Close the top of the sealed electronics box in a floating robot, to IP67 (1 m of water). Status lamps on a board inside must be seen from above.

Datum: the box's rim at z = 0; x to starboard, y forward on the hull.

- Tub: outside x = ±84, y = -239 to -142, corners R12, wall 2.2 mm. Its rim flange reaches 8.5 mm further out.
- Seal: a 2.5 mm cord in a 2 mm groove, centred 0.6 mm outside the tub's outline.
- 2.3 mm pilots in the flange: (±27, -244.3), (±75.6, -243.9), (±89.3, -200), (±89.3, -172), (±68, -136.7), (±34, -136.7), (0, -136.7).
- Hinge ears, 5 mm wide, rise through at x = ±35.5, aft of y = -243.5.
- Charging socket, 8 mm thread, at (66, -203); 10 mm vent membrane at (-30, -152).
- A 3.2 mm lead crosses the top along x at (62, -222) and needs holding.

Away from the walls, leads inside rise to 4 mm under the rim. 20,000 a year.

Clear polycarbonate lets the lamps shine through anywhere, so no window has to be sealed in. The cover is an injection-moulded plate, 2.5 mm thick and 185 x 114 mm, the size of the flange.

One metre of water presses on it with 9.8 kPa, about 160 N, which helps the gasket. Taken as freely supported, the plate sags about 2.5 mm at about 8 MPa, and that fits the free room.

All thirteen 3.2 mm screw holes lie outside the cord, at most 54 mm apart, so no screw needs a seal. A lip 5 mm deep and 1.9 mm thick enters the tub with 0.3 mm of play; it centres the cover and stiffens it next to the gasket.

Two notches, 6 mm wide, pass the hinge ears. The socket has an 8.2 mm hole and the vent a 3.2 mm one. On top, two ribs 2.9 mm apart pinch the lead.

CAD program (OpenSCAD, mm):

```openscad
// Box cover. Clear, so that the status lights shine through.

$fn = 96;
eps = 0.01;

WALL = 2.2;  // dry box
DRAFT = 1.0;
BOSS_DRAFT = 0.6;
CLEAR = 3.2;
HINGE_X = 35.5;
HINGE_EAR = 5;
LEAD_GRIP = 2.9;
BOX_HALF = 84;
BOX_AFT = -239;
BOX_FWD = -142;
BOX_R = 12;
BOX_FLANGE = 8.5;
COVER_SCREWS = [
    for (p = [[27, -244.3], [75.6, -243.9], [89.3, -200], [89.3, -172], [68, -136.7], [34, -136.7]], s = [1, -1])
        [s * p[0], p[1]],
    [0, -136.7]
];
COVER_T = 2.5;
COVER_LIP = 5;
LIP_CHAMFER = 0.6;
JACK_AT = [66, -203];
VENT_AT = [-30, -152];
PANEL_CLIP = [62, -222];
LEAD_D = 3.2;
RIB_T = 1.4;
RIB_L = 8;


// The children, at the centres of the box's four corner radii.
module at_corners() {
    for (x = [-BOX_HALF + BOX_R, BOX_HALF - BOX_R], y = [BOX_AFT + BOX_R, BOX_FWD - BOX_R])
        translate([x, y]) children();
}

module box_plan(grow) {
    hull() at_corners() circle(BOX_R + grow);
}

// A rib that narrows by the draft.
module rib() {
    h = LEAD_D + 2;
    t = 2 * h * tan(BOSS_DRAFT);
    linear_extrude(h, scale = [(RIB_T - t) / RIB_T, (RIB_L - t) / RIB_L])
        square([RIB_T, RIB_L], center = true);
}

// Two ribs that pinch a lead.
module lead_clip() {
    for (k = [1, -1])
        translate([k * (LEAD_GRIP + RIB_T) / 2, 0, -1]) rib();
}

module plate() {
    linear_extrude(COVER_T) difference() {
        box_plan(BOX_FLANGE);
        for (p = concat(COVER_SCREWS, [VENT_AT]))
            translate(p) circle(CLEAR / 2);
        translate(JACK_AT) circle(4.1);
        for (s = [1, -1])
            translate([s * HINGE_X, BOX_AFT - BOX_FLANGE])
                square([HINGE_EAR + 1, 9], center = true);
    }
}

// Corner radii of the lip at height z; its wall thins towards the rim.
function lip_outer(z) = BOX_R - WALL - 0.3 + z * tan(DRAFT);
function lip_inner(z) = BOX_R - WALL - 2.2 - z * tan(DRAFT);

module lip() {
    rim = -COVER_LIP;
    shoulder = rim + LIP_CHAMFER;
    low = rim - eps;
    high = 2 * eps;
    difference() {
        hull() at_corners() {
            translate([0, 0, shoulder])
                cylinder(h = eps - shoulder, r1 = lip_outer(shoulder), r2 = lip_outer(eps));
            translate([0, 0, rim])
                cylinder(h = LIP_CHAMFER, r1 = lip_outer(rim) - LIP_CHAMFER, r2 = lip_outer(shoulder));
        }
        hull() at_corners()
            translate([0, 0, low])
                cylinder(h = high - low, r1 = lip_inner(low), r2 = lip_inner(high));
    }
}


union() {
    plate();
    lip();  // pilots and stiffens it
    translate([PANEL_CLIP[0], PANEL_CLIP[1], COVER_T]) rotate([0, 0, 90]) lead_clip();
}
```
